- Housing at the end of a spraying aircraft's arm: it holds the rotor motor on the arm's tube and shelters the speed controller.
- Datum: the motor's axis where it crosses the tube's axis; x outward, mm.
- Tube: 30 outside, ending at x = -79, with an M3 cross bolt at x = -90, level.
- Motor: flat base 66 across, seated at height 18, with four M4 threads on a 32 circle (first at 45°). Its leads come down at x = -26.
- Controller with its plugs: 68 x 34 x 21, on a flat cover at height -17.5, from x = -32 to 36. The cover has M3 holes at (-57, ±20.5) and (40, ±22).
- A power plug of 15.5 x 8.2 must pass from tube to housing.
- 73 N of thrust upward, 2.25 N m of torque about the motor's axis.
- The controller needs cooling air; rinse water must run out.
- 1,440 a year.

Clamp, motor seat and controller box have to stay square to each other, so I make them one piece, milled from 6061-T6 bar in five set-ups. That needs no casting tool and keeps the side walls at 2 mm.

The tube goes 46 mm into a 30.1 mm bore. A 2.5 mm slit and two M3 pinch screws close it, and the cross bolt stops the tube from turning or sliding out. Behind the tube an 18 mm round opening passes the plug, which measures 17.5 mm over its corners.

The motor sits on a 3.5 mm roof with four 4.3 mm holes, a 14 mm hole at the centre and a 9 mm one for the leads. The room below is open underneath for the controller, with 6.5 mm corner radii for the cutter. Solid corners hold the cover's M3 threads.

Each side has 14 air slots, 2.5 x 22 mm, with 3 mm ribs between them. A notch 20 mm wide at the foot of the outer wall drains the room.

CAD program (build123d, mm):

```python
"""Motor mount."""

import math
from functools import cache
from build123d import *

M3_CLEAR = 3.2
M4_CLEAR = 4.3
M3_CORE = 2.5
WAY_Z = 3.5
CLAMP_BORE, CLAMP_D, LEAD_IN = 30.1, 34, 0.5
LUG_L, LUG_W, LUG_OUT, LUG_ROOT_R = 20, 12, 24.5, 3.2
LUG_SCREWS, LUG_SCREW_OUT = (5, 15), 20.8
SLIT_W, SLIT_L = 2.5, 30
SPOT_D, SPOT_DEPTH = 8, 0.5
BOLT_SEAT = CLAMP_D / 2 - SPOT_DEPTH
MOUNT_MOUTH, MOUNT_NECK, MOUNT_SHOULDER, MOUNT_END = -125, -74, -50, 49
MOUNT_FLOOR, MOUNT_BOLT = -79, -90
MOUNT_HALF, MOUNT_NECK_HALF, MOUNT_CORNER = 29, 18, 11
MOUNT_TOP, MOUNT_BOTTOM, MOUNT_ROOF = 18, -17.5, 3.5
MOUNT_ROOM = [(-70, 9), (-40, 27), (30, 27), (47, 10)]
MOUNT_ROOM_R = 6.5
MOUNT_WAY, MOUNT_CENTRE_HOLE, PHASE_HOLE = 18, 14, 9
VENTS, VENT_PITCH, VENT_FIRST, VENT_SIZE, VENT_DEPTH = 14, 5.5, -37, (22, 2.5), 8
DRAIN_W, DRAIN_H = 20, 5
COVER_SCREWS = [(x, s * y) for x, y in ((-57, 20.5), (40, 22)) for s in (1, -1)]
BASE_PCD = 32
BASE_VENT_R = 26
HIGH = (Align.CENTER, Align.CENTER, Align.MAX)
UP, DOWN = (0, 0, 1), (0, 0, -1)


def polar(r, angle):
    return (r * math.cos(math.radians(angle)), r * math.sin(math.radians(angle)))


def ring_of(r, count, first=0):
    return [polar(r, first + 360 * i / count) for i in range(count)]


def both_sides(half):
    """An outline from its half at +y."""
    return [(x, -y) for x, y in half] + half[::-1]


def turned(profile):
    """The solid of a (radius, height) profile about z."""
    with BuildPart() as part:
        with BuildSketch(Plane.XZ) as section:
            Polygon(*profile, align=None)
        revolve(section.sketch, Axis.Z)
    return part.part


def rod(d, at, way, length):
    """A cylinder from a point along a direction: the room of a hole, or a boss."""
    return Solid.make_cylinder(d / 2, length, Plane(origin=at, z_dir=way))


BASE_HOLES = ring_of(BASE_PCD / 2, 4, 45)


@cache
def clamp_section():
    """The tube clamp seen from its mouth, the lug toward -y."""
    with BuildSketch() as section:
        Circle(CLAMP_D / 2)
        Rectangle(LUG_W, LUG_OUT, align=(Align.CENTER, Align.MAX))
        fillet([v for v in section.vertices() if abs(abs(v.X) - LUG_W / 2) < 0.01 and v.Y > 1 - LUG_OUT], LUG_ROOT_R)
    return section.sketch


def tube_clamp(length):
    """The clamp's outside: its mouth at z = 0, running to -z."""
    section = clamp_section()
    with BuildPart() as part:
        Cylinder(CLAMP_D / 2, length, align=HIGH)
        extrude(section, LUG_L, dir=DOWN)
    return part.part


def clamp_room(depth):
    """What is cut out of the clamp: bore, lead-in, slit and pinch screw holes."""
    r = CLAMP_BORE / 2
    bore = turned([(0, 0), (r + LEAD_IN, 0), (r, -LEAD_IN), (r, -depth), (0, -depth)])
    with BuildPart() as part:
        with BuildSketch(Plane.XZ):
            SlotOverall(2 * SLIT_L, SLIT_W, rotation=90)
        extrude(amount=LUG_OUT + 1)
        add(bore)
        add([rod(M3_CLEAR, (0, -LUG_SCREW_OUT, -z), (1, 0, 0), LUG_W) for z in LUG_SCREWS])
        add([rod(3, (0, -LUG_SCREW_OUT, -z), (-1, 0, 0), LUG_W) for z in LUG_SCREWS])
    return part.part


def bolt_room(x):
    """A cross bolt's hole through a clamp along y, with its two spot faces."""
    return [rod(M3_CLEAR, (x, -CLAMP_D, 0), (0, 1, 0), 2 * CLAMP_D)] + [rod(SPOT_D, (x, s * BOLT_SEAT, 0), (0, s, 0), 2) for s in (1, -1)]


MOUNT_CLAMP = Plane(origin=(MOUNT_MOUTH, 0, 0), x_dir=(0, 0, 1), z_dir=(-1, 0, 0)).location  # lug at the side


def blind_thread(d, core, at, way, depth):
    return [rod(d, at, way, depth), rod(core, at, way, depth + 2)]


@cache
def mount_outline():
    half = [(MOUNT_NECK, MOUNT_NECK_HALF), (MOUNT_SHOULDER, MOUNT_HALF), (MOUNT_END - MOUNT_CORNER, MOUNT_HALF), (MOUNT_END, MOUNT_HALF - MOUNT_CORNER)]
    with BuildSketch() as outline:
        Polygon(*both_sides(half), align=None)
        fillet([v for v in outline.vertices() if v.X > MOUNT_NECK + 1], 4)
    return outline.sketch


@cache
def mount_room():
    with BuildSketch() as room:
        Polygon(*both_sides(MOUNT_ROOM), align=None)
        fillet(room.vertices(), MOUNT_ROOM_R)
    return room.sketch


VENT_XS = [VENT_FIRST + VENT_PITCH * i for i in range(VENTS)]
MOUNT_TOP_HOLES = {M4_CLEAR: BASE_HOLES, MOUNT_CENTRE_HOLE: [(0, 0)], PHASE_HOLE: [(-BASE_VENT_R, 0)]}
COVER_TAP = 8

clamp, bore = tube_clamp(MOUNT_NECK - MOUNT_MOUTH), clamp_room(MOUNT_FLOOR - MOUNT_MOUTH)
outline, room, height = mount_outline(), mount_room(), MOUNT_TOP - MOUNT_BOTTOM
with BuildPart() as part:
    extrude(Pos(Z=MOUNT_BOTTOM) * outline, height, dir=UP)
    extrude(Pos(Z=MOUNT_BOTTOM) * room, height - MOUNT_ROOF, dir=UP, mode=Mode.SUBTRACT)
    add(MOUNT_CLAMP * clamp)
    add(MOUNT_CLAMP * bore, mode=Mode.SUBTRACT)
    add(rod(MOUNT_WAY, (MOUNT_FLOOR, 0, WAY_Z), (1, 0, 0), 16), mode=Mode.SUBTRACT)
    add(bolt_room(MOUNT_BOLT), mode=Mode.SUBTRACT)
    with BuildSketch(Plane.XZ.offset(MOUNT_HALF), Plane.XZ.offset(VENT_DEPTH - MOUNT_HALF)):
        with Locations(*[(x, 0) for x in VENT_XS]):
            SlotOverall(*VENT_SIZE, rotation=90)
    extrude(amount=-VENT_DEPTH, mode=Mode.SUBTRACT)
    with Locations((MOUNT_END, 0, MOUNT_BOTTOM)):
        Box(10, DRAIN_W, 2 * DRAIN_H, mode=Mode.SUBTRACT)
    add([rod(d, (x, y, MOUNT_TOP), DOWN, MOUNT_ROOF) for d, places in MOUNT_TOP_HOLES.items() for x, y in places], mode=Mode.SUBTRACT)
    for x, y in COVER_SCREWS:
        add(blind_thread(3, M3_CORE, (x, y, MOUNT_BOTTOM), UP, COVER_TAP), mode=Mode.SUBTRACT)

result = part.part
```
